A shaker's hood swings up through 94° about two steel pins at the top of the case. One part carries both pins and joins them to the case.

Datum: the hinge axis; x from the centre plane, y rearward, z up.

1. Pins: 6 mm grooved pins, pressed 11.5 mm deep into end faces at x ±201.
2. The seat on the case is flat, at z −9. M4 screws go down into it at x 0 and ±183, y 3, and nothing may stand above z 13.
3. The hood's rear edge starts in front of the axis and swings over the top at a radius of 13.5 mm. It must pass freely.
4. Each pin carries up to 400 N, when somebody pulls the open hood against its stop, 3.5 mm outside the end face.
5. Warm, moist air; wiped with ethanol.
6. 1,500 a year.

The same section serves along the whole 402 mm, so an extrusion in 6063-T6, sawn to length, gives the shape without milling. Both pin holes lie in one solid piece, which keeps them in line.

The section is 20 mm deep and 21 high, from z −9 to 12. Left square, its upper front corner would stand 15.6 mm from the axis and catch the hood's edge, which swings at 13.5. An 8 mm radius there brings the section within 12.5 mm and leaves 1 mm clear.

The pin holes are 12.5 mm deep, for 11.5 mm of pin. The outer screws stand 18 mm in from the ends, so their holes miss the tips of the pin holes by more than 1 mm. All three screw holes are countersunk, which keeps the top flat under the moving hood.

At the end face a pin bends with 400 × 3.5 / 21 = 67 MPa, which is little for steel.

CAD program (OpenSCAD, mm):

```openscad
// Hinge bar. An extrusion about the hinge's axis.

$fn = 96;

HANDS = [-1, 1];
CLEAR = 4.5;  // clearance hole, M4
SINK = 8.96;  // head of ISO 10642, M4
PIVOT_Z = 418;
PIN = 6;
BAR_HALF = 201;
BAR_DEEP = 20;
BAR_HIGH = 21;
BAR_TOP = 430;
BAR_SCREW_X = 183;
BAR_SCREW_Y = 3;

PIN_DEEP = 11.5;
BAR_NOSE = 8;

top = BAR_TOP - PIVOT_Z;  // above the hinge's axis
eps = 0.01;

BAR_SCREWS = [for (x = [-BAR_SCREW_X, BAR_SCREW_X, 0]) [x, BAR_SCREW_Y, top]];  // outer two clear of the pins

// A hole from the origin down, countersunk if sink is given.
module hole(d, depth = 12, sink = 0, point = false) {
    rotate_extrude()
        polygon([
            [0, eps],
            [d / 2, eps],
            [d / 2, -depth],
            [0, -depth - (point ? 0.3 * d : 0)]
        ]);
    if (sink > 0)
        translate([0, 0, -sink / 2])
            cylinder(h = sink / 2 + eps, r1 = 0, r2 = sink / 2 + eps);
}

module section() {
    hull() {
        translate([-BAR_DEEP / 2 + BAR_NOSE, top - BAR_NOSE])
            circle(r = BAR_NOSE);
        polygon([
            [-BAR_DEEP / 2, top - BAR_HIGH],
            [BAR_DEEP / 2, top - BAR_HIGH],
            [BAR_DEEP / 2, top]
        ]);
    }
}

module bar() {
    difference() {
        rotate([90, 0, 90])
            linear_extrude(height = 2 * BAR_HALF, center = true)
                section();

        for (s = HANDS)
            translate([s * BAR_HALF, 0, 0])
                rotate([0, s * 90, 0])
                    hole(PIN, PIN_DEEP + 1, point = true);

        for (screw = BAR_SCREWS)
            translate(screw)
                hole(CLEAR, BAR_HIGH + eps, SINK);
    }
}

bar();
```
